Air reaches the front of a mower's engine through a slot in the cover's nose. Please design the screen behind it, which keeps out twigs and thrown stones but lets air pass.

The slot has round ends and measures 176 × 44 mm. It is cut in a flat, upright panel of 1.5 mm steel. Round the slot's centre, the panel's rear face is flat and free over at least 260 × 90 mm. The screen is fixed to that face for good, before the cover is painted.

It carries no load beyond small stones and a poking finger. Dust, rain and wet clippings reach it, and it must be possible to brush it clean from outside. 400 a year.

The screen is a flat piece of 0.76 mm DC01, 200 × 60 mm. It overlaps the slot by 12 mm at each end and 8 mm above and below, and this border is where it is welded to the panel.

The holes are 3 mm square at 4.5 mm pitch. They stop twigs and small stones, and leave 9 / 20.25 = 44 % of the area open. The bars between them are 1.5 mm wide, twice the sheet's thickness, so they survive punching.

There are 40 by 10 holes, a field of 178.5 × 43.5 mm, which matches the slot. A cluster punch makes 25 holes at a stroke, five by five, so both counts are multiples of five and 16 strokes finish the field. Laser cutting would have to pierce 400 times.

The face is flat, so a brush cleans it through the slot.

CAD program (CadQuery, mm):

```python
"""Nose mesh."""

import cadquery as cq

T_MESH = 0.76
MESH_HOLE, MESH_PITCH = 3, 4.5
NOSE_MESH = (200, 60, 40, 10)


def mesh(length, width, columns, rows):
    return (
        cq.Workplane("XY")
        .rect(length, width)
        .rarray(MESH_PITCH, MESH_PITCH, columns, rows)
        .rect(MESH_HOLE, MESH_HOLE)
        .extrude(T_MESH, clean=False)
    )


result = mesh(*NOSE_MESH)
```
